A robotic mower's drive wheel is glass-filled polypropylene, and its shaft is steel. We need the piece between them, 40,000 a year.

Measure from the shaft's shoulder, z = 0, outward. There the shaft steps from 12 to 10 mm. The 10 mm part has a flat 4.2 mm from the axis and ends at z = 18.1; an M8 thread follows. A nut on a washer of 24 mm outside diameter pulls everything against the shoulder.

The wheel's plastic fills z = 0.8 to 19.3 round your part, and its boss is 31.6 mm across flats. The drive gives up to 7 N m in both directions. The nut must stay tight for years even though the plastic creeps, and wet grass must not rust the joint.

If the nut pressed on plastic, its tension would fade. So the part is 19.6 mm long: it stands out of the wheel by 0.8 mm at the shoulder and by 0.3 mm under the washer, and only steel is clamped.

The wheel is moulded round a hexagon, 24 mm across flats and 12 mm long. At 7 N m its faces press on the plastic with about 5 MPa on average. A 16 mm collar, 3.8 mm long, stands at each end. Plastic closes over both ends of the hexagon round the collars, so the wheel cannot slide off.

The bore is 10.06 mm with a matching flat. If the flat alone carried the torque, its loaded half would see about 105 MPa on average.

Sintered stainless steel suits the shape: every section is straight along the axis, so punches form collars, hexagon and flat without machining. The hexagon's corners have a 1.5 mm radius.

CAD program (CadQuery, mm):

```python
"""Wheel adapter. The wheel is moulded round its hexagon; its two collars stand clear, so that the nut clamps only steel.
z runs outward from the wheel's inner face, so the shaft's shoulder is at z = 11.2 here."""

from math import sqrt
import cadquery as cq

WEB_Z = 27
ADAPTER_AF = 24
ADAPTER_L = 12
ADAPTER_COLLAR_D = 16
ADAPTER_COLLAR_L = 3.8
WHEEL_SEAT_D = 10
SHAFT_FLAT = 4.2

ADAPTER_FOOT = WEB_Z - ADAPTER_L - ADAPTER_COLLAR_L
ADAPTER_TOP = WEB_Z + ADAPTER_COLLAR_L
ADAPTER_BORE = WHEEL_SEAT_D + 0.06


def flat(shaft, at, z0, z1):
    """Cuts a flat on the +x side of a shaft."""
    cutter = cq.Workplane("XY", origin=(at + 10, 0, z0)).rect(20, 30).extrude(z1 - z0)
    return shaft.cut(cutter)


adapter_bore = flat(
    cq.Workplane("XY", origin=(0, 0, ADAPTER_FOOT))
    .circle(ADAPTER_BORE / 2)
    .extrude(ADAPTER_TOP - ADAPTER_FOOT),
    SHAFT_FLAT + 0.04,
    ADAPTER_FOOT,
    ADAPTER_TOP,
)

adapter_body = (
    cq.Workplane("XY", origin=(0, 0, WEB_Z - ADAPTER_L))
    .polygon(6, 2 * ADAPTER_AF / sqrt(3))
    .extrude(ADAPTER_L)
    .edges("|Z")
    .fillet(1.5)
)

adapter_collars = (
    cq.Workplane("XY", origin=(0, 0, ADAPTER_FOOT))
    .circle(ADAPTER_COLLAR_D / 2)
    .extrude(ADAPTER_TOP - ADAPTER_FOOT)
)

result = adapter_body.union(adapter_collars).cut(adapter_bore)
```
